- Holds a stop switch up on a walking robot's back, where a hand finds it. The switch must not be pressed when the robot lies upside down on a flat floor.
- Datum: the deck's top face; x forward from the segment's middle, y left, in mm.
- Rocker switch: rim 21 by 15, cut-out 19.2 by 13, snaps into a thin panel. Body and lugs reach 17 below the panel's face, and the rocker rises 5 above it.
- Deck: flat, with 2.9 mm holes at (-3, -10.5) and (21, 10.5).
- A motor may lie under a deck window from x = -23.5 to 1.2, 12.4 wide, and needs air.
- The switch's lead leaves on the right; its plug measures 7.4 by 5.
- The segment ahead tips back as far as x = 33.
- 15 a year.

Two heights decide the bracket. The switch needs 17 mm under its face, so its seat lies 18.8 mm above the deck. The rocker stands 5 mm proud, so the seat is sunk in a well 5.2 mm deep. That makes 24 mm in all, and a flat floor touches the rim first.

The body is hollow, with 1.6 mm walls, and the panel under the well is as thick. A ramp leads up from the rear and the flanks lean in, so there is no upright step behind to catch on things. A plinth and a ledge finish the front, at x = 30.7.

Two 5.8 mm bosses with 2 mm pilots take 2.5 mm tapping screws from under the deck. A port of 8.4 by 6.4 mm in the right flank passes the lead's plug, and a slot 5 mm high in the ramp's foot lets the motor's warm air out.

It is printed in ASA on its foot, in 0.1 mm layers that keep the ramp smooth, with supports under the seat.

The model, in FreeCAD:

```python
"""Switch bracket. Its origin lies on the deck."""

import math

import FreeCAD as App
import Part
from FreeCAD import Vector

MOTOR_WINDOW = (-23.5, 1.2, -6.2, 6.2)  # x from, x to, y from, y to
FIT = 0.2
MOTOR_X = 1
BOSS_D = 5.8
PILOT_D = 2
BRACKET_H, BRACKET_TOP, BRACKET_FOOT, BRACKET_Y, BRACKET_WALL = 24, (2.5, 28), (-13, 29.5), (13.5, 9.8), 1.6
PLINTH, PLINTH_H, RAMP_SLOT, LEDGE_L, LEDGE_Y, LEDGE_H = 1.2, 2.4, 5, 8, 12, 8
SWITCH_X, SWITCH_WELL, LEAD_PORT, LEAD_PORT_SIZE = 15.3, 5.2, (17, 15), (8.4, 6.4)  # the rocker stays below the bracket's top
BRACKET_SCREWS = [(-3, -10.5), (21, 10.5)]
SWITCH_L = 21
SWITCH_W = 15
SWITCH_CUT = (19.2, 13)


def block(x0, x1, y0, y1, z0, z1):
    """A box between limits."""
    return Part.makeBox(x1 - x0, y1 - y0, z1 - z0, Vector(x0, y0, z0))


def post(x, y, d, z0, z1):
    return Part.makeCylinder(d / 2, z1 - z0, Vector(x, y, z0))


def rounded(x0, x1, y, r, z=0):
    """A level rectangle from -y to y with round corners, as a wire."""
    k = r * (1 - math.sqrt(0.5))
    curves = [
        Part.LineSegment(Vector(x0 + r, -y, z), Vector(x1 - r, -y, z)),
        Part.Arc(Vector(x1 - r, -y, z), Vector(x1 - k, -y + k, z), Vector(x1, -y + r, z)),
        Part.LineSegment(Vector(x1, -y + r, z), Vector(x1, y - r, z)),
        Part.Arc(Vector(x1, y - r, z), Vector(x1 - k, y - k, z), Vector(x1 - r, y, z)),
        Part.LineSegment(Vector(x1 - r, y, z), Vector(x0 + r, y, z)),
        Part.Arc(Vector(x0 + r, y, z), Vector(x0 + k, y - k, z), Vector(x0, y - r, z)),
        Part.LineSegment(Vector(x0, y - r, z), Vector(x0, -y + r, z)),
        Part.Arc(Vector(x0, -y + r, z), Vector(x0 + k, -y + k, z), Vector(x0 + r, -y, z)),
    ]
    return Part.Wire([c.toShape() for c in curves])


def wedge(inset):
    """The bracket's body: a ramp up to a level top, with leaning flanks."""
    top, lean = BRACKET_H - (SWITCH_WELL + inset if inset else 0), inset * 1.2
    share = top / BRACKET_H
    foot = (BRACKET_FOOT[0] + lean, BRACKET_FOOT[1] - inset, BRACKET_Y[0] - inset)
    peak = (BRACKET_TOP[0] + lean, BRACKET_TOP[1] - inset, BRACKET_Y[1] - inset)
    head = [a + (b - a) * share for a, b in zip(foot, peak)]
    return Part.makeLoft([rounded(*foot, 2.5 - inset, 0), rounded(*head, 2.5 - inset, top)], True, True)


part = wedge(0)
part = part.makeFillet(1, [e for e in part.Edges if e.CenterOfMass.z > BRACKET_H - 0.01])

front = BRACKET_FOOT[1] + PLINTH
plinth = Part.Face(rounded(BRACKET_TOP[0], front, BRACKET_Y[0] + PLINTH, 3)).extrude(Vector(0, 0, PLINTH_H))
part = part.fuse(plinth).removeSplitter()
# a ledge across the front
ledge = Part.Face(rounded(front - LEDGE_L, front, LEDGE_Y, 1)).extrude(Vector(0, 0, LEDGE_H))
part = part.fuse(ledge).removeSplitter()

hollow = wedge(BRACKET_WALL)
for x, y in BRACKET_SCREWS:
    hollow = hollow.cut(post(x, y, BOSS_D, 0, 8))
part = part.cut(hollow)
for x, y in BRACKET_SCREWS:
    part = part.cut(post(x, y, PILOT_D, 0, 6.6))

# panel cut-out of a 21 x 15 rocker switch, in a well that guards it when the robot lies on its back
for length, width, depth in [
    (SWITCH_L + 2 * FIT, SWITCH_W + 2 * FIT, SWITCH_WELL),
    (SWITCH_CUT[0] + FIT, SWITCH_CUT[1], 2 * SWITCH_WELL),
]:
    part = part.cut(block(SWITCH_X - length / 2, SWITCH_X + length / 2, -width / 2, width / 2, BRACKET_H - depth, BRACKET_H))

# the lead's plug passes this port
port = Part.makeBox(
    LEAD_PORT_SIZE[0], BRACKET_Y[0], LEAD_PORT_SIZE[1],
    Vector(LEAD_PORT[0] - LEAD_PORT_SIZE[0] / 2, -SWITCH_W / 2 - BRACKET_Y[0], LEAD_PORT[1] - LEAD_PORT_SIZE[1] / 2),
)
port = port.makeFillet(1.5, [e for e in port.Edges if e.BoundBox.YLength > BRACKET_Y[0] - 0.01])
part = part.cut(port)

part = part.cut(block(BRACKET_FOOT[0], MOTOR_X, *MOTOR_WINDOW[2:], 0, RAMP_SLOT))  # air for the motor

result = part.removeSplitter()
Part.show(result)
```
